The rotating disc of a scanning turntable, about 240 mm across, 150 a year.

It sits on a spindle hub of 48 mm diameter. The hub has a 12 mm spigot 2 mm high, eight M3 threads on a 40 mm circle at every 45°, and a 3 mm dowel on the same circle at 20°, standing 3.5 mm proud. On top comes a post with a 48 mm foot and a short 12 mm spigot. Four of the M3 threads belong to the post's screws, which pass through the disc. The disc must stay fixed when the post is taken off.

A sensor 3 mm below the disc, 70 mm from the axis, needs a 6 x 2 mm magnet to find home. The magnet's place on the disc is at 163°, counted as for the dowel. Screw heads lie 1.35 mm below the disc, 99 mm from the axis.

Speed is 30°/s. A person may lean on the disc with 200 N at 110 mm radius, which must not bend it for good.

Leaning on the rim bends the disc at the edge of the hub: 200 N x 86 mm = 17.2 N m. I take 6061-T6 plate, 4 mm thick. Even if only a strip as wide as the hub carried the load, the stress would be 17,200 / (48 x 4² / 6) = 134 MPa, well under the yield point of about 240. The disc will dip, by 0.5 to 2.4 mm depending on how much of its width helps, so it may touch the screw heads below. That has to be tried. In aluminium it weighs 0.5 kg.

A reamed 12 mm hole centres both hub and post, and a reamed 3 mm hole takes the dowel. Four countersunk screws hold the disc itself and disappear under the post's foot. Four plain holes between them let the post's screws through. A blind pocket underneath, 2 mm deep, takes the magnet. Both rim edges are chamfered by 0.4 mm for the hands.

The model, in CadQuery:

```python
"""Platter."""

import cadquery as cq

CLEAR = {2: 2.4, 2.5: 2.9, 3: 3.4, 4: 4.5, 5: 5.5, 6: 6.6, 8: 9}
SUNK_HEAD = 2.24  # ISO 10642 head, in diameters
LEAD_IN = 0.4

PLATTER_TURN = 17
SMALL_DOWEL = (3, 8)
PLATTER_D = 240
PLATTER_T = 4
HUB_SPIGOT = 12
POST_BOLTS = 40
SENSOR_AT = (-70, 0)
MAGNET = (6, 2)

magnet_pocket = (
    cq.Workplane("XY")
    .transformed(rotate=(0, 0, -PLATTER_TURN))
    .moveTo(*SENSOR_AT)
    .circle((MAGNET[0] + 0.1) / 2)
    .extrude(MAGNET[1])
)

platter = (
    cq.Workplane("XY")
    .circle(PLATTER_D / 2)
    .extrude(PLATTER_T)
    .edges("%CIRCLE")
    .chamfer(LEAD_IN)
    .faces(">Z")
    .workplane(origin=(0, 0, PLATTER_T))
    .hole(HUB_SPIGOT)
    .faces(">Z")
    .workplane(origin=(0, 0, PLATTER_T))
    .polarArray(POST_BOLTS / 2, 0, 360, 4)
    .hole(CLEAR[3])
    .cut(magnet_pocket)
    .faces(">Z")
    .workplane(origin=(0, 0, PLATTER_T))
    .polarArray(POST_BOLTS / 2, 45, 360, 4)
    .cskHole(CLEAR[3], round(SUNK_HEAD * 3, 2), 90)  # under the post's foot
    .faces(">Z")
    .workplane(origin=(0, 0, PLATTER_T))
    .polarArray(POST_BOLTS / 2, 20, 360, 1)
    .hole(SMALL_DOWEL[0])
)

result = platter
```
